Four of these hold a robot's upper plate, which carries a slewing deck, above its chassis plate. The facing surfaces are 144 mm apart. Both plates are 6 mm thick and have a 9 mm hole on each post's axis, reached from outside. With a parcel at the deck's edge and someone pushing the deck, one post sees about 500 N along its axis and 50 N sideways. Other parts come within 10 mm of the axis, among them drawers that slide past in service. The room inside the robot is dry. Yearly need: 4,000.

Length matters more than strength here, because four equal posts keep the upper plate parallel to the chassis. Bright free-cutting bar needs no turning on its outside. Each piece is faced to 144 mm, chamfered 0.5 mm and tapped at both ends.

The 9 mm holes suit M8 screws. A 16 mm diameter leaves 4 mm of steel round the thread and 2 mm of air to the nearest neighbours. An M8 × 20 screw reaches 14 mm past the plate, so the thread is 16 mm deep.

Sideways, 50 N bends a post held at both ends with 50 × 72 = 3,600 N mm. On the bored section (377 mm³) that is under 10 MPa. The 500 N adds about 3 MPa. A thinner post would carry the load but leave less seat under the plate.

CAD program (build123d, mm):

```python
"""Post."""

from functools import cache
from build123d import *

PAN_Z = 24
PLATE_T = 6
PAN_TOP = PAN_Z + PLATE_T
UPPER_Z = 174
POST_D, POST_L, POST_THREAD = 16, UPPER_Z - PAN_TOP, 16
COARSE = {3: 0.5, 4: 0.7, 5: 0.8, 6: 1, 8: 1.25}
TAP_DRILL = {3: 2.5, 4: 3.3, 5: 4.2, 6: 5, 8: 6.8}
ON = (Align.CENTER, Align.CENTER, Align.MIN)


def half_section(points):
    """A closed (radius, z) outline, to be revolved about z."""
    with BuildSketch(Plane.XZ) as section:
        Polygon(*points, align=None)
    return section.sketch


def blind_thread(d, depth):
    """What a blind tapped hole takes away below z = 0: the thread, two pitches of tap drill, and its point."""
    core, drilled = TAP_DRILL[d] / 2, depth + 2 * COARSE[d]
    with BuildPart() as hole:
        revolve(half_section([(0, 0), (0, -drilled - 0.6 * core), (core, -drilled), (core, -depth), (d / 2, -depth), (d / 2, 0)]), Axis.Z)
    return hole.part


@cache
def make_post():
    with BuildPart() as post:
        Cylinder(POST_D / 2, POST_L, align=ON)
        chamfer(post.edges().filter_by(GeomType.CIRCLE), 0.5)
        with Locations(Pos(0, 0, POST_L), Rot(180, 0, 0)):
            add(blind_thread(8, POST_THREAD), mode=Mode.SUBTRACT)
    return post.part


result = make_post()
```
